A linear motor's laminated core is clamped between two end frames, which also hold its guide springs and mount it. 120 a year.

Datum: the core's end face and centre.

- Core 116 × 142 mm; 6 mm dowels at (±48, ±20), M5 through bolts at (±49, ±55).
- Coil ends fill 71 × 97 mm in the middle, 16.5 mm high.
- Neighbours at z = 47 have round seats of 16.1 mm at (±38, ±65.8), with M6 screws.
- A spring band 56 mm wide spans x = ±80 at z = 29, and its centre strokes ±6.5 mm. Its ends turn down and take three 4 mm blind rivets at y = 0 and ±18, z = 12. With band and backing plate (3.3 mm), the rivets grip 8.5 to 12 mm.
- M4 screws at (0, ±62) hold lugs; an M3 screw at x = 58, y = 48, z = 10.5 holds a connector.
- Peak thrust 400 N; the motor, about 10 kg, hangs from one frame, with up to 200 N leant on its far end. Warm, dry air.

The frame lies against a magnetic core, so it must be non-magnetic. I mill it from 6061 plate, with the legs in one piece: no joint can then shift the core against its mounts. Thrust is only 100 N a leg.

The plate is 21 mm thick. That buries the 16.5 mm coil ends in a 72 × 104 mm window, and leaves 8 mm under the band, more than its 6.5 mm stroke. Four legs, 16 mm across and 26 mm long, reach the seats and are tapped M6.

Ears carry the band out to x = ±80. Each has a 6 mm wall, so the rivets grip 9.3 mm, and a 16 mm deep pocket behind it for their blind ends. The ears' top edges are rounded to 1 mm, because the band bends over them at every stroke.

Dowel holes are reamed to 6.03 mm from the core's side. The rivet and connector holes are drilled in a jig.

CAD program (CadQuery, mm):

```python
"""Motor frame. Lies on the core at z = 0; one at each end."""

import math
import cadquery as cq

PITCH = {3: 0.5, 4: 0.7, 5: 0.8, 6: 1, 8: 1.25}
CLEARANCE = {3: 3.4, 4: 4.5, 5: 5.5, 6: 6.6, 8: 9}
TAP_DRILL = {3: 2.5, 4: 3.3, 6: 5, 8: 6.8}
CORE_X = 58
WINDOW_X = 35.5
WINDOW_Y = 49.5
BOLT_AT = (49, 55)
DOWEL_AT = (48, 20)
DOWEL_D = 6
FRAME_T, FRAME_Y, FRAME_CORNER, FRAME_ROOT = 21, 74, 15, 6
LEG_D = 16
LEG_L = 26
LEG_R = 76
LEG_ANGLES = (60, 120, 240, 300)
LEG_THREAD = 14
EAR_X, EAR_Y, EAR_WALL, EAR_POCKET_Y, EAR_EDGE, LUG_Y, LUG_THREAD = 80, 31, 6, 24, 1, 62, 9
CONNECTOR_Y, CONNECTOR_THREAD = 48, 7
RIVET_HOLE = 4.1
RIVET_ROW = (-18, 0, 18)
RIVET_DOWN = 9


def polar(radius, angle):
    return radius * math.cos(math.radians(angle)), radius * math.sin(math.radians(angle))


def ring(radius, angles):
    return [polar(radius, a) for a in angles]


def corners(x, y):
    return [(x, y), (-x, y), (-x, -y), (x, -y)]


def drill_depth(size, depth):
    return depth + 3 * PITCH[size]


def tapped(body, points, size, depth):
    """Threaded holes at points of the body's current workplane."""
    return (
        body.pushPoints(points).hole(size, depth)
        .pushPoints(points).hole(TAP_DRILL[size], drill_depth(size, depth))
    )


def rounded_block(x, y, radius):
    return cq.Workplane("XY").rect(x, y).extrude(FRAME_T).edges("|Z").fillet(radius)


def is_ear_root(edge):
    c = edge.Center()
    return abs(abs(c.x) - CORE_X) + abs(abs(c.y) - EAR_Y) < 0.01


LEGS = ring(LEG_R, LEG_ANGLES)


def frame_windows():
    """Room for the coils' ends, and behind each ear for the rivets' blind ends."""
    pocket = rounded_block(EAR_X - EAR_WALL - CORE_X, 2 * EAR_POCKET_Y, 3.5)
    pocket_x = (CORE_X + EAR_X - EAR_WALL) / 2
    return (
        rounded_block(2 * WINDOW_X + 1, 2 * WINDOW_Y + 5, 4.5)
        .union(pocket.translate((pocket_x, 0, 0)))
        .union(pocket.translate((-pocket_x, 0, 0)))
    )


RIVETS_AT = [(y, FRAME_T - RIVET_DOWN) for y in RIVET_ROW]
LUGS_AT, CONNECTOR_AT = [(0, LUG_Y), (0, -LUG_Y)], (CONNECTOR_Y, FRAME_T / 2)

# the bands bend over the ears' rounded edges
side_view = (
    cq.Workplane("XY")
    .box(2 * EAR_X, 2 * FRAME_Y, FRAME_T, centered=(True, True, False))
    .edges("|Y and >Z").fillet(EAR_EDGE)
)

frame = (
    rounded_block(2 * CORE_X, 2 * FRAME_Y, FRAME_CORNER)
    .union(rounded_block(2 * EAR_X, 2 * EAR_Y, 3))
    .edges("|Z").filter(is_ear_root).fillet(FRAME_ROOT)
    .intersect(side_view)
    .cut(frame_windows())
)

top = cq.Workplane("XY", origin=(0, 0, FRAME_T))
leg_ends = cq.Workplane("XY", origin=(0, 0, FRAME_T + LEG_L))
core_side = cq.Workplane("YZ", origin=(CORE_X, 0, 0))

frame = (
    frame.copyWorkplane(top)
    .pushPoints(LEGS).circle(LEG_D / 2).extrude(LEG_L)
    .faces(">Z").edges().chamfer(0.5)
)
frame = tapped(frame.copyWorkplane(leg_ends), LEGS, 6, LEG_THREAD)
frame = (
    frame.copyWorkplane(top)
    .pushPoints(corners(*BOLT_AT)).hole(CLEARANCE[5], FRAME_T)
    .pushPoints(corners(*DOWEL_AT)).hole(DOWEL_D + 0.03, FRAME_T)
)
# earth lead and thermistor on the rear frame, a lead's clip on the front one
frame = tapped(frame, LUGS_AT, 4, LUG_THREAD)
frame = tapped(frame.copyWorkplane(core_side), [CONNECTOR_AT], 3, CONNECTOR_THREAD)

rivet_holes = (
    cq.Workplane("YZ", origin=(EAR_X, 0, 0))
    .pushPoints(RIVETS_AT).circle(RIVET_HOLE / 2).extrude(-(EAR_WALL + 2))
)
frame = frame.cut(rivet_holes).cut(rivet_holes.mirror("YZ"))

result = frame
```
